On a pallet wrapper, twelve air hoses and wires run down the face of a 140 mm square steel post, and this part must shield them from knocks. Measured from the floor, they leave a valve box whose underside is at 810 mm, through a grommet 50 mm across, centred on the post and 38 mm out from its face. They turn away to their cylinders at 370 mm, which is 30 mm above a tie beam, 140 mm high and centred at 270 mm, that meets the same face of the post. The bundle lies four by three on an 8 mm pitch, with no line thicker than 8 mm. It carries no working load; 60 are needed a year, for an indoor hall.

The duct only has to surround a bundle about 32 by 24 mm and keep its line. A length of stock S235 square tube, 80 × 80 × 2 mm, does this with one saw cut at each end and no folding. A section 76 mm deep would have its middle exactly under the grommet's, but 80 × 76 × 1.5 mm is not a stock size, and 23 m a year is too little to have it rolled. The stock tube's middle lies 40 mm from the post, 2 mm off the grommet's, and the bundle still has at least 22 mm of room on every side. It is welded to the post and painted with it.

Inside, the tube is 76 × 76 mm. That clears the 50 mm grommet all round, so the hoses drop straight in, and it lets hose ends pass one at a time.

It is 390 mm long, from 410 to 800 mm above the floor. That leaves 10 mm under the valve box, and 40 mm below the duct before the lines turn off.

CAD program (FreeCAD, mm):

```python
"""Post duct. z = 0 is its lower end, 410 mm above the floor; the post's face lies on y = 40."""

import FreeCAD as App
import Part
from FreeCAD import Vector

POST = 140
LOW_TIE_Z = 270
VALVE_BOX_Z = 1000
VALVE_BOX = (320, 380, 110, 2)
POST_DUCT = (80, 80, 2)  # stock square tube


def rounded_bar(wide, high, long, radius):
    """Bar along z, centred on its axis, with its long edges rounded."""
    bar = Part.makeBox(wide, high, long, Vector(-wide / 2, -high / 2, 0))
    return bar.makeFillet(radius, [e for e in bar.Edges if e.BoundBox.ZLength > long / 2])


def box_tube(section, long):
    """Hollow section along z, long on its axis."""
    wide, high, wall = section
    outside = rounded_bar(wide, high, long, 2 * wall)
    inside = rounded_bar(wide - 2 * wall, high - 2 * wall, long, wall)
    return outside.cut(inside)


def make_post_duct():
    return box_tube(POST_DUCT, VALVE_BOX_Z - VALVE_BOX[1] / 2 - LOW_TIE_Z - POST - 10)


result = make_post_duct()
Part.show(result)
```
